Design the floor panel of a desk tray, 500 a year. The datum is the tray's centre in plan and the panel's underside in height.

The walls' inner faces lie at x = ±126 and y = ±94. All four have a groove 2.5 mm deep, from height 0 to 4.4; in the front and back walls it stops at x = ±128.5 with 1.1 mm rounded ends.

Three upright dividers, 5 mm thick, stand with their feet at height 2.5:

- one along y = 0, from wall to wall;
- one along x = 59, from there to the back wall;
- one along y = 48.25, from x = 59 to the right wall.

A loose pencil holder stands on the panel and needs its top face at height 4.

A hand may press with 100 N anywhere, and the largest bay is 252 x 91.5 mm. Humidity swings from 35 to 60% over the year. The panel should also keep the walls and dividers square.

Humidity decides the material. Solid cherry 192 mm wide would move about 2 mm a year, and the grooves leave only 0.5 mm at each edge. Cherry-faced plywood hardly moves, so it can be glued to walls and dividers and hold them square.

The sheet is 4 mm thick and routed to 256 x 192 mm, which puts 2 mm into every groove. Across the 91.5 mm bay, 100 N on a strip 90 mm wide gives 100 × 91.5 / 4 over 240 mm³, or 9.5 MPa. That is low for plywood.

The housings are 5.2 mm wide and leave 2.5 mm of sheet. They are cut to a height gauged from the underside, so a thick sheet does not lift the dividers. They run out through the panel's edges, where the grooves hide them.

Corners of 4 mm radius clear the rounded ends of the grooves. The top edge is rounded by 1 mm to lead the panel in.

The part in FreeCAD (millimetres):

```python
"""Floor."""

import FreeCAD as App
import Part
from FreeCAD import Vector

LENGTH = 262
WIDTH = 198
BOARD = 5  # walls and dividers
EASE = 1  # radius on the panel's top edge
INNER_X, INNER_Y = LENGTH / 2 - BOARD, WIDTH / 2 - BOARD
FIT = 0.2
HOUSING = BOARD + FIT
FLOOR, FLOOR_ENTRY, FLOOR_CORNER = 4, 2, 4
FLOOR_LENGTH, FLOOR_WIDTH = 2 * (INNER_X + FLOOR_ENTRY), 2 * (INNER_Y + FLOOR_ENTRY)
FLOOR_WEB = 2.5  # under the housings; gauged from the underside, it sets the dividers' height
REAR_BAY = INNER_Y - BOARD / 2
BAY_Y = INNER_Y - REAR_BAY / 2  # middle of the rear bays
HOLDER_X = -59.5
PLATE_WIDTH = 48
PAD_BAY = 92  # takes a 90 mm note pad, and leaves a finger's room beside a 76 mm one
PAD_X = HOLDER_X + PLATE_WIDTH / 2 + PAD_BAY + BOARD / 2

floor = Part.makeBox(
    FLOOR_LENGTH, FLOOR_WIDTH, FLOOR, Vector(-FLOOR_LENGTH / 2, -FLOOR_WIDTH / 2, 0)
)
corners = [e for e in floor.Edges if e.BoundBox.ZLength > FLOOR / 2]
floor = floor.makeFillet(FLOOR_CORNER, corners)
top_edges = [e for e in floor.Edges if e.BoundBox.ZMin > FLOOR / 2]
floor = floor.makeFillet(EASE, top_edges)  # leads it into the groove

housings = Part.makeBox(
    LENGTH, HOUSING, FLOOR, Vector(-LENGTH / 2, -HOUSING / 2, FLOOR_WEB)
).multiFuse(
    [
        Part.makeBox(HOUSING, WIDTH, FLOOR, Vector(PAD_X - HOUSING / 2, 0, FLOOR_WEB)),
        Part.makeBox(LENGTH, HOUSING, FLOOR, Vector(PAD_X, BAY_Y - HOUSING / 2, FLOOR_WEB)),
    ]
)

result = floor.cut(housings).removeSplitter()
Part.show(result)
```
